This bracket joins two drives of a surgical arm that must pivot accurately about an incision.

Datum: the incision; x back along the first drive's axis, z parallel to the second's.
- First drive: end face at x = 689, ø88. Four M4 threads on a 74 mm circle at 45°; two 4 mm pins stand 6 mm out at z = ±37. Plugs and wires reach x = 678 within ø66.
- Second drive: ø88 barrel, axis at x = 637, y = −70, with a flat at y = −30. M5 threads at x = 626 and 648, z = ±12; holes for 4 mm pins at x = 625 and 649, z = 3.
- A 4 mm cable runs from the first axis to the barrel on the −z side.
- A hood, ø88.4 inside, has its front wall at x = 618 and one M3 screw at y = −23, z = 0.
- Loads: 42 Nm about x, 60 Nm across it.
- Quantity: 160 a year.

Stiffness decides this part, since any turn here is multiplied over some 650 mm to the incision. A bare tongue 13 mm thick, 44 wide and 23 long would turn by 60,000 × 23 / (69,000 × 8,060) = 0.0025 rad, which is 1.6 mm at the incision.

I therefore make the tongue the floor of a channel. Two 5 mm webs and a 12 mm heel tie it to a round flange, ø82 and 18 thick. The channel's second moment is about 360,000 mm⁴, some 45 times the tongue's. It is open on top, so a key reaches the four M5 screws.

The flange is hollowed 12 mm deep and ø66 over the plugs. That leaves an 8 mm rim for the M4 screws and pins. A 17 mm bore takes the cable in, and a 12 mm port in one web lets it out.

It is milled from a 6061-T6 block, with 6.2 mm corners in the channel for the cutter.

The hood's M3 hole stops 5 mm deep, at x = 623, and takes an M3 × 6 screw, which grips 3 mm behind the hood's 3 mm wall. For an M3 × 8 the hole would run to x = 625.1 and cut 0.5 mm into the side of the pin hole at x = 625. The shorter one leaves 0.5 mm of wall there.

The model, in build123d:

```python
"""Yaw bracket."""

from collections import namedtuple
from math import cos, radians, sin
from types import SimpleNamespace as Sizes
from build123d import *

XP, XN, YP, YN, UP, DOWN = (1, 0, 0), (-1, 0, 0), (0, 1, 0), (0, -1, 0), (0, 0, 1), (0, 0, -1)
CUT = Mode.SUBTRACT
CAP = "ISO4762"
SUNK = "ISO10642"
PITCH = {2: 0.4, 2.5: 0.45, 3: 0.5, 4: 0.7, 5: 0.8, 6: 1, 8: 1.25, 10: 1.5, 12: 1.75}
CLEARANCE = {2: 2.4, 2.5: 2.9, 3: 3.4, 4: 4.5, 5: 5.5, 6: 6.6, 8: 9, 10: 11, 12: 13.5}
HEAD = {2: 3.8, 2.5: 4.5, 3: 5.5, 4: 7, 5: 8.5, 6: 10, 8: 13, 10: 16, 12: 18}
Bolts = namedtuple("Bolts", "kind m length way seats")
Dowels = namedtuple("Dowels", "d length way seats")


def polar(r, angle):
    return r * cos(radians(angle)), r * sin(radians(angle))


def ring(d, count, z, start=0):
    return [(*polar(d / 2, start + 360 * k / count), z) for k in range(count)]


def grid(xs, ys, zs):
    return [(x, y, z) for x in xs for y in ys for z in zs]


def both(v, middle=0):
    return middle - v, middle + v


def spot(frame, point=(0, 0, 0)):
    return tuple((frame * Pos(*point)).position)


def heading(frame, way):
    return tuple(Vector(spot(frame, way)) - frame.position)


def slip(pins):
    """The holes that slide over a pair of dowels are reamed a little over, so that both go on whatever their spacing."""
    return pins._replace(d=round(pins.d + 0.04, 2))


def moved(bolts, frame):
    return bolts._replace(way=heading(frame, bolts.way), seats=[spot(frame, p) for p in bolts.seats])


ARM_DRIVE = Sizes(name="Arm", od=88, length=96, ratio=100, flange=84, flange_t=7, body=64, depth=28.5, out_z=20, out_d=54, quill=24, quill_bore=19, in_d=32, in_z=-35.5,
                  stator=60, stack=10, stack_z=-40, winding=4.5, gap_d=43, rotor_bore=33, neck_z=-52, web_z=-56, web=9, tail=15, tail_bore=11, bearing=(15, 28, 7),
                  brake_d=54, brake_h=14, room=66, tube=10,
                  mount=Bolts(CAP, 3, 16, UP, ring(74, 6, 7)), outlet=Bolts(CAP, 3, 5, UP, ring(40, 6, 20)), inlet=Bolts(CAP, 3, 20, DOWN, ring(25.5, 3, -52)),
                  stack_bolts=Bolts(CAP, 3, 30, DOWN, ring(48, 3, -86.6)))
YAW_FACE = 805
BARREL = (637, -70)
BARREL_FLAT = 40
NOSE_X = 615
YAW_DRIVE_AT = Pos(YAW_FACE - ARM_DRIVE.out_z, 0, 0) * Rot(0, 90, 0) * Rot(0, 0, 90)
BARREL_BOLTS = Bolts(CAP, 5, 20, YP, grid(both(11, BARREL[0]), [BARREL[1] + BARREL_FLAT + 13], both(12)))
NOSE_BOLT = Bolts(SUNK, 3, 6, XN, [(NOSE_X, BARREL[1] + BARREL_FLAT + 7, 0)])
TAIL_DOWELS = Dowels(4, 12, UP, ring(74, 2, -ARM_DRIVE.length - 6, 90))
BARREL_DOWELS = Dowels(4, 12, YN, grid(both(12, BARREL[0]), [BARREL[1] + BARREL_FLAT + 7], [3]))
BRACKET_T, BRACKET_ROOM = 18, 12  # the yaw bracket is hollow over the driver board's plugs
BRACKET_CHANNEL = Sizes(half=22, wall=5, top=32, heel=BARREL[0] + 22, port=(BARREL[0] + 7, -3, 0))  # two webs and a heel tie its tongue to the rim
BRACKET_BOLTS = Bolts(CAP, 4, 25, DOWN, ring(74, 4, -ARM_DRIVE.length - BRACKET_T, 45))


def slab(outline, z0, z1, r=0, plane=Plane.XY, mode=Mode.ADD):
    """Extrudes an outline from z0 to z1. A corner's third number is its radius; r serves the others."""
    with BuildSketch(plane.offset(z0)) as sketch:
        Polygon(*[p[:2] for p in outline], align=None)
        for x, y, radius in [(*p, r)[:3] for p in outline]:
            if radius:
                fillet(sketch.vertices().sort_by_distance((x, y, 0))[0], radius)
    return extrude(sketch.sketch, amount=z1 - z0, dir=plane.z_dir, mode=mode)


def corners(xs, ys):
    return [(xs[0], ys[0]), (xs[1], ys[0]), (xs[1], ys[1]), (xs[0], ys[1])]


SIDE, FRONT = Plane.YZ, Plane.XZ  # outlines in (y, z) along x, and in (x, z) along -y


def block(xs, ys, zs, r=0, along="z", mode=Mode.ADD):
    """A box whose edges along one axis are rounded."""
    if along == "x":
        return slab(corners(ys, zs), *xs, r, SIDE, mode)
    if along == "y":
        return slab(corners(xs, zs), -ys[1], -ys[0], r, FRONT, mode)
    return slab(corners(xs, ys), *zs, r, mode=mode)


def rod(d, start, end, at=(0, 0, 0), way=UP, mode=Mode.ADD):
    """A cylinder from start to end along way, at one point or at each of a list."""
    points = at if isinstance(at, list) else [at]
    return add([Solid.make_cylinder(d / 2, abs(end - start), Plane(origin=Vector(*p) + Vector(way) * min(start, end), z_dir=way)) for p in points], mode=mode)


def bore(d, start, end, at=(0, 0, 0), way=UP):
    return rod(d, start, end, at, way, CUT)


def clear(*sets, room=None):
    """Clearance holes, with countersinks, or counterbores that reach room above the seats."""
    for bolts in sets:
        bore(CLEARANCE[bolts.m], -bolts.length, 0, bolts.seats, bolts.way)
        if bolts.kind == SUNK:
            top = 2.24 * bolts.m / 2
            add([Solid.make_cone(top, bolts.m / 2, top - bolts.m / 2, Plane(origin=p, z_dir=-Vector(bolts.way))) for p in bolts.seats], mode=CUT)
        elif room:
            bore((HEAD[bolts.m] if bolts.kind == CAP else 1.9 * bolts.m) + 0.7, 0, room, bolts.seats, bolts.way)


def tap(*sets, past=None):
    """Tapped holes, which run past the screws' tips."""
    for bolts in sets:
        bore(bolts.m, -bolts.length - (past or round(3.5 * PITCH[bolts.m] + 0.4, 1)), 0, bolts.seats, bolts.way)


def ream(*sets):
    """Holes for dowel pins, which run past both of their ends."""
    for pins in sets:
        bore(pins.d, -1.2, pins.length + 1.2, pins.seats, pins.way)


flat, face, size = BARREL[1] + BARREL_FLAT, YAW_FACE - ARM_DRIVE.out_z - ARM_DRIVE.length, BRACKET_CHANNEL
with BuildPart() as bracket:
    rod(82, face - BRACKET_T, face, way=XP)
    block((NOSE_X + 3, face - BRACKET_T), (flat, size.top), both(size.half))
    block((NOSE_X - 10, size.heel), (flat + 13, size.top), both(size.half - size.wall), 6.2, "y", CUT)
    bore(12, -size.half, 0, size.port)
    bore(ARM_DRIVE.room, face - BRACKET_ROOM, face, way=XP)
    bore(17, size.heel, face, way=XP)
    clear(moved(BRACKET_BOLTS, YAW_DRIVE_AT), BARREL_BOLTS)
    ream(moved(slip(TAIL_DOWELS), YAW_DRIVE_AT), BARREL_DOWELS)
    tap(NOSE_BOLT, past=2)  # it stops short of the barrel's pin hole

result = bracket.part
```
